The motor of a bioreactor is lowered onto the vessel by hand, blind, and its shaft must pick up the stirrer whatever way the two happen to point. The stirrer shaft, 11.95 mm in diameter, carries a cross pin 4 mm thick and 20 mm long and ends 8 mm above the pin's axis. The motor's 8 mm shaft, with a flat 3.5 mm from its centre, comes down to 12 mm above the pin's axis, and the motor's face is at 42 mm. This part stays on the motor, turns inside a 38 mm bore and passes 0.9 N m at up to 1,000 rpm; it never sees steam or broth, and 150 are needed a year.

Three slots across the lower end make six openings, so the pin is never more than 30° from one. Their mouths widen from 4.2 to 9.8 mm at 60°, which brings the teeth between them almost to points. The pin finds no flat to rest on and slides in as the motor comes down.

The slots are 12 mm deep and the pin sits 8 mm up, in their parallel part. With 0.9 N m the force on each end of the pin is about 900 / 16 = 56 N, light work for 304 steel.

A 12.5 mm socket, 18 mm deep, clears the stirrer shaft by 0.3 mm all round, so small misalignment does no harm. Above it the bore fits the motor shaft over 18 mm, and an M4 screw presses on its flat.

The part is turned from 304 bar, 20 mm across and 38 mm long; only the slots are milled.

CAD program (build123d, mm):

```python
"""Coupling. z = 0 is its lower end, 8 mm below the pin's axis; the motor is above."""

from math import radians, tan
from build123d import *

MOTOR_SHAFT_D = 8
COUPLING_D = 20
COUPLING_L = 38
COUPLING_SCREW_Z = 27
SOCKET_D, SOCKET_DEEP, FORKS, FORK_W, FORK_DEEP, FORK_MOUTH, FORK_ANGLE = 12.5, 18, 3, 4.2, 12, 9.8, 60  # six pointed teeth find the pin
DOWN = (Align.CENTER, Align.CENTER, Align.MAX)
CUT, FLIP = Mode.SUBTRACT, Rot(180, 0, 0)
TO_REAR = Rot(-90, 0, 0)


def turned(*corners, mode=Mode.ADD):
    """Revolves a profile of (diameter, z) corners about z; a third number chamfers that corner."""
    spots, points = [Vector(c[0] / 2, c[1]) for c in corners], []
    for k, (spot, corner) in enumerate(zip(spots, corners)):
        neighbours = spots[k - 1], spots[(k + 1) % len(spots)]
        points += [spot + (n - spot).normalized() * corner[2] for n in neighbours] if corner[2:] else [spot]
    revolve(Plane.XZ * Face(Wire.make_polygon(points)), Axis.Z, mode=mode)


def drilled(places, d, depth):
    """Holes that run down from each place."""
    with Locations(*places):
        Cylinder(d / 2, depth, align=DOWN, mode=CUT)


half, mouth = FORK_W / 2, FORK_MOUTH / 2
lead = (mouth - half) / tan(radians(FORK_ANGLE / 2))
with BuildPart() as coupling:
    turned((MOTOR_SHAFT_D, 0), (COUPLING_D, 0), (COUPLING_D, COUPLING_L, 0.5), (MOTOR_SHAFT_D, COUPLING_L))
    drilled([FLIP], SOCKET_D, SOCKET_DEEP)
    for k in range(FORKS):
        with BuildSketch(Plane.YZ.rotated((0, 0, 180 * k / FORKS))):
            Polygon((-mouth, 0), (mouth, 0), (half, lead), (half, FORK_DEEP), (-half, FORK_DEEP), (-half, lead), align=None)
        extrude(amount=COUPLING_D, both=True, mode=CUT)
    drilled([Pos(0, 0, COUPLING_SCREW_Z) * TO_REAR], 4, COUPLING_D)

result = coupling.part
```
